An operator's touch screen stands on top of a machine cabinet, whose thin cover can't carry it. A support under the cover must pass the load to the cabinet's two top rails.

Requirements, measured from the point under the middle of the screen's bracket:

- The rails' inner faces are 152.2 mm to the left and right, and run front to back. They are steel and can be welded.
- The support's top lies against the cover's underside, flush with the rails' tops.
- The bracket above the cover has four M6 threads, 110 mm apart across and 60 mm front to back. Their screws come from below.
- Two cables, 6 and 5 mm thick, pass down the middle through a bush for a 25 mm hole.
- Screen and bracket weigh about 8 kg. Someone may push the screen with 200 N, 265 mm above the cover.
- Dry indoor use; 150 a year.

A flat plate does this job: it fills the gap between the rails, lies against the cover and needs no bend. It is S235, laser cut, so it welds to the rails and all five holes come with the outline.

It is 304.4 mm long, to meet both rails, and 100 mm wide, which leaves 20 mm beyond the bolt centres. The four holes are 7 mm for M6, since welding moves the plate a little and the bracket's threads are fixed. The 25 mm hole in the middle takes the cable bush.

The push sets the thickness. 200 N at 265 mm is 53 N·m, which twists the plate with 26.5 N·m towards each rail. At 4.76 mm thick, and with 86 mm left across two bolt holes, the shear stress is 3T / (b·t²) = 41 MPa. That is low for S235.

The part in CadQuery (millimetres):

```python
"""Screen bridge."""

import cadquery as cq

SKIN_T = 1.52
WALL_T = 4.76
TUBE = 38.1
TUBE_WALL = 3.175
CLEAR = {2: 2.4, 3: 3.4, 4: 4.5, 5: 5.5, 6: 6.6, 8: 9, 12: 13.5}
CABLE_HOLE = 25
CAB_X = 195
FRAME_X = CAB_X - SKIN_T - TUBE / 2
FRAME_IN = FRAME_X - TUBE / 2
BRACKET_BOLTS = (110, 60)

result = (
    cq.Workplane("XY")
    .box(2 * (FRAME_IN - TUBE_WALL), BRACKET_BOLTS[1] + 40, WALL_T, centered=(True, True, False))
    .faces(">Z")
    .workplane(origin=(0, 0, WALL_T))
    .hole(CABLE_HOLE)
    .faces(">Z")
    .workplane(origin=(0, 0, WALL_T))
    .rect(*BRACKET_BOLTS, forConstruction=True)
    .vertices()
    .hole(CLEAR[6] + 0.4)
)
```
